Two AA cells lie side by side in a toy, pointing opposite ways. At one end a single piece must join them in series; a 0.5 A fuse protects the circuit. No lead connects here.

Zero is midway between the cells, at the underside of the battery box's roof.

- **Cells:** axes at ±7.5 mm, 7.5 mm below the roof. One shows its plus cap. The other shows its minus end, against which a coil spring works: 5 mm outside, 0.5 mm wire, soldered to your piece beforehand.
- **Box:** a guide slot along the end wall, 0.6 mm thick and 27.2 mm wide, entered from below. The roof is 1.5 mm thick, with two openings of 3.6 × 0.6 mm at ±7.5 mm over the slot.

The springs press with up to 6 N. The piece must stay put when the cells are changed, and resist corrosion indoors. Annual need: 200,000.

A flat strip does the job, so it is stamped from 0.3 mm DC01 steel and nickel plated for contact, soldering and corrosion. The plate is 27 by 12.5 mm, which slides in the 27.2 mm guide and reaches across both cell axes. The box's wall backs it against the spring force.

Two embossed pips, 0.7 mm high, sit on the cell axes. One meets the plus cap. The other centres the spring: its base is 3.9 mm across, inside the spring's 4 mm bore. Using the same pip twice keeps the piece symmetrical.

Two tabs, 3.2 mm wide, pass through the roof and are folded flat on top, with a 0.3 mm inside radius. The plate's shoulders stop under the roof, so it can move neither up nor down. There is no solder lug, because no lead ends here.

CAD program (FreeCAD, mm):

```python
"""Bridge contact. It joins the two cells in series.
Here z = 0 lies 30.8 below the underside of the box's roof, and y runs from the end wall into the box."""

import math

import FreeCAD as App
import Part
from FreeCAD import Vector

SIDES = (1, -1)
WALL = 1.5
BOX_ROOF = 30.8
CELL_PITCH = 15
CELL_Z = 23.3
CONTACT_T, CONTACT_WIDE, CONTACT_HIGH, PIP_D, PIP_HIGH = 0.3, 12, 12.5, 2.5, 0.7
TAB_WIDE = 3.2
TAB_LONG = 4
TAB_SLOT = 0.6
LUG_HIGH = 8
LUG_HOLE = 1.2
CONTACT_FOOT = BOX_ROOF - CONTACT_HIGH
TAB_Z = BOX_ROOF + WALL
INWARD = Vector(0, 1, 0)


def contact_flat(cells, lugs):
    """A plate that slides into the guides at the box's end. Each place in lugs would add a solder lug; the bridge has none."""
    wide = 2 * max(cells) + CONTACT_WIDE
    plate = Part.makeBox(wide, CONTACT_T, CONTACT_HIGH, Vector(-wide / 2, 0, CONTACT_FOOT))
    for x in lugs:
        lug = Part.makeBox(TAB_WIDE, CONTACT_T, WALL + LUG_HIGH, Vector(x - TAB_WIDE / 2, 0, BOX_ROOF))
        hole = Part.makeCylinder(LUG_HOLE / 2, CONTACT_T, Vector(x, 0, TAB_Z + LUG_HIGH - TAB_WIDE / 2), INWARD)
        plate = plate.fuse(lug.cut(hole))
    # an embossed pip meets a cell's plus cap, or seats a spring's end coil
    pips, hollows = [
        [Part.makeCone(PIP_D / 2 + PIP_HIGH, PIP_D / 2, PIP_HIGH, Vector(x, y, CELL_Z), INWARD) for x in cells]
        for y in (CONTACT_T, 0)
    ]
    return plate.multiFuse(pips).cut(hollows).removeSplitter()


def contact_plate(cells, tabs, lugs):
    """Its shoulders lie under the box's roof, and its tabs pass the roof and are folded down on it.."""
    r = TAB_SLOT - CONTACT_T
    bend_y, bend_z = CONTACT_T + r, TAB_Z - r
    folds = []
    for x in tabs:
        x0 = x - TAB_WIDE / 2

        def at(y, z):
            return Vector(x0, y, z)

        def on_bend(radius):
            return at(bend_y - radius * math.sqrt(0.5), bend_z + radius * math.sqrt(0.5))

        fold = Part.Wire([
            Part.LineSegment(at(0, BOX_ROOF), at(CONTACT_T, BOX_ROOF)).toShape(),
            Part.LineSegment(at(CONTACT_T, BOX_ROOF), at(CONTACT_T, bend_z)).toShape(),
            Part.Arc(at(CONTACT_T, bend_z), on_bend(r), at(bend_y, TAB_Z)).toShape(),
            Part.LineSegment(at(bend_y, TAB_Z), at(TAB_LONG, TAB_Z)).toShape(),
            Part.LineSegment(at(TAB_LONG, TAB_Z), at(TAB_LONG, TAB_Z + CONTACT_T)).toShape(),
            Part.LineSegment(at(TAB_LONG, TAB_Z + CONTACT_T), at(bend_y, TAB_Z + CONTACT_T)).toShape(),
            Part.Arc(at(bend_y, TAB_Z + CONTACT_T), on_bend(r + CONTACT_T), at(0, bend_z)).toShape(),
            Part.LineSegment(at(0, bend_z), at(0, BOX_ROOF)).toShape(),
        ])
        folds.append(Part.Face(fold).extrude(Vector(TAB_WIDE, 0, 0)))
    return contact_flat(cells, lugs).multiFuse(folds).removeSplitter()


BRIDGE_CONTACT = ([side * CELL_PITCH / 2 for side in SIDES], [side * CELL_PITCH / 2 for side in SIDES], [])

result = contact_plate(*BRIDGE_CONTACT)
Part.show(result)
```
